Two of these tie a tracked toy robot's front skids to its side frames, and two more hold its neck. 200,000 a year are needed, half of them black and half grey.

- Skid row, axes along z: kit pins at (0, 0) and (0, −8) mm. At (0, 8) the piece backs the 5.9 mm head of a wheel's axle, which must not pass. On the neck's two pieces a 4.75 mm cross axle runs through (0, 8) instead.
- Frame row: kit pins at (8, 0) and (16, 0).
- Pins: 4.8 mm shank, 4.98 mm over the ribs, 5.9 mm collar entering 0.8 mm, lips 5.3 mm across.
- Layers are 8 mm apart, so neighbours' faces lie 4.1 mm from the middle plane.
- If the robot noses over onto one skid, 6 N acts at the skid's tip, 46 mm from (0, 0) in the y direction.
- The pieces are pinned and unpinned by hand.

The five positions make a T: three holes across and two more down the stem. I make it as one ABS beam, 7.8 mm thick and 7.4 mm wide, in a two-plate mould.

The skid decides the strength. Its tip load gives 6 × 46 = 276 N mm, which the two skid pins 8 mm apart take as a couple of about 35 N, on top of the 6 N itself. At the middle hole the section modulus is about 40 mm³, so the bar sees 7 MPa. That is low for ABS, even if this piece carries the skid alone.

All holes are 4.9 mm at the middle and taper open by 0.7 degrees toward both faces. The hole at (0, 8) is therefore too small for the 5.9 mm axle head, which stops in the counterbore. It still lets the neck's 4.75 mm axle through.

Triangular hollows 2.4 mm deep lie between neighbouring holes on both faces, to limit sink marks. The piece is the same from either face, so it serves left and right.

CAD program (CadQuery, mm):

```python
"""T beam."""

from math import radians, tan
import cadquery as cq

PITCH = 8
WIDE = 7.4
THICK = 7.8
HOLE = 4.9
RECESS = 6.2  # counterbore that takes a pin's lip or collar
RECESS_DEEP = 0.8
DRAFT = 0.7
POCKET = [(-0.95, 2.7), (0, 1.35), (0.95, 2.7)]  # core between two holes of a beam
POCKET_DEEP = 2.4
SLOPE = tan(radians(DRAFT))


def pin_hole():
    """A pin hole along z, drafted from its middle."""
    floor = THICK / 2 - RECESS_DEEP
    half = [
        (HOLE / 2 + floor * SLOPE, floor),
        (RECESS / 2, floor),
        (RECESS / 2 + SLOPE, floor + 1),
        (0, floor + 1),
    ]
    points = [(HOLE / 2, 0), *half, *[(r, -z) for r, z in half[::-1]]]
    return cq.Workplane("XZ").polyline(points).close().revolve(360, (0, 0, 0), (0, 1, 0))


def pockets():
    """The four cores around the midpoint between two holes of a leg along x."""
    return (
        cq.Workplane("XY", origin=(0, 0, -THICK / 2))
        .polyline(POCKET)
        .close()
        .extrude(POCKET_DEEP, taper=DRAFT)
        .mirror("XZ", union=True)
        .mirror("XY", union=True)
    )


# the stem's round inner end lies well inside the crossbar
stem_start = PITCH / 4
stem = (
    cq.Workplane("XY")
    .center((stem_start + 2 * PITCH) / 2, 0)
    .slot2D(2 * PITCH - stem_start + WIDE, WIDE)
    .extrude(THICK / 2, both=True, taper=DRAFT)
)
result = (
    cq.Workplane("XY")
    .slot2D(2 * PITCH + WIDE, WIDE, 90)
    .extrude(THICK / 2, both=True, taper=DRAFT)
    .union(stem)
)

hole = pin_hole()
for x, y in [(0, -PITCH), (0, 0), (0, PITCH), (PITCH, 0), (2 * PITCH, 0)]:
    result = result.cut(hole.translate((x, y, 0)))

along_x = pockets()
along_y = along_x.rotate((0, 0, 0), (0, 0, 1), 90)
for x in (PITCH / 2, 3 * PITCH / 2):
    result = result.cut(along_x.translate((x, 0, 0)))
for y in (-PITCH / 2, PITCH / 2):
    result = result.cut(along_y.translate((0, y, 0)))
```
